Where a roof's guard rail ends, its last post has no neighbour to lean on. Give it a strut toward the front.

The post is 50 mm square aluminium. Zero is the foot of its front face, level with the top of an aluminium sole plate that is screwed to the roof. The strut meets the sole 500 mm ahead of the post, and the post 500 mm up. The sole is 80 mm wide, and its first screw is 60 mm ahead of the strut's centre.

A person may push forward on the hand rail, 700 mm up, with 270 N. The other rails are round tube of 33.7 mm, and the strut should match them. It is painted, indoors. Twenty a year.

With 500 mm along and 500 mm up, the strut stands at 45 degrees and is 707 mm long on its axis. The same saw setting then cuts both ends: one mitre lies flat on the sole, the other flat on the post, ready to weld.

I use 33.7 × 3.2 mm tube in 6063-T6, to match the rails and weld to post and sole.

The push puts 270 × 700 / 500 = 378 N on the strut's head, which is 535 N along it. On 307 mm² of metal that is under 2 MPa, so looks and stock set the size, not strength.

On the sole the cut end is 48 mm long. It reaches 24 mm ahead of its centre and stays clear of the screw.

The part in CadQuery (millimetres):

```python
"""Rail brace. At 45 degrees from a post to the roof, mitred at both ends.

Z runs up the strut's axis from the middle of its cut on the sole, 500 ahead of the brief's zero. Once fitted, X points forward and up.
"""

import math
import cadquery as cq

RAIL_D = 33.7
RAIL_WALL = 3.2
BRACE_RUN = 500

length = BRACE_RUN * math.sqrt(2)

mitres = (
    cq.Workplane("XZ")
    .polyline([
        (-RAIL_D, RAIL_D),
        (RAIL_D, -RAIL_D),
        (RAIL_D, length + RAIL_D),
        (-RAIL_D, length - RAIL_D),
    ])
    .close()
    .extrude(RAIL_D, both=True)
)

brace = (
    cq.Workplane("XY", origin=(0, 0, -RAIL_D))
    .circle(RAIL_D / 2)
    .circle(RAIL_D / 2 - RAIL_WALL)
    .extrude(length + 2 * RAIL_D)
    .intersect(mitres)
)

result = brace
```
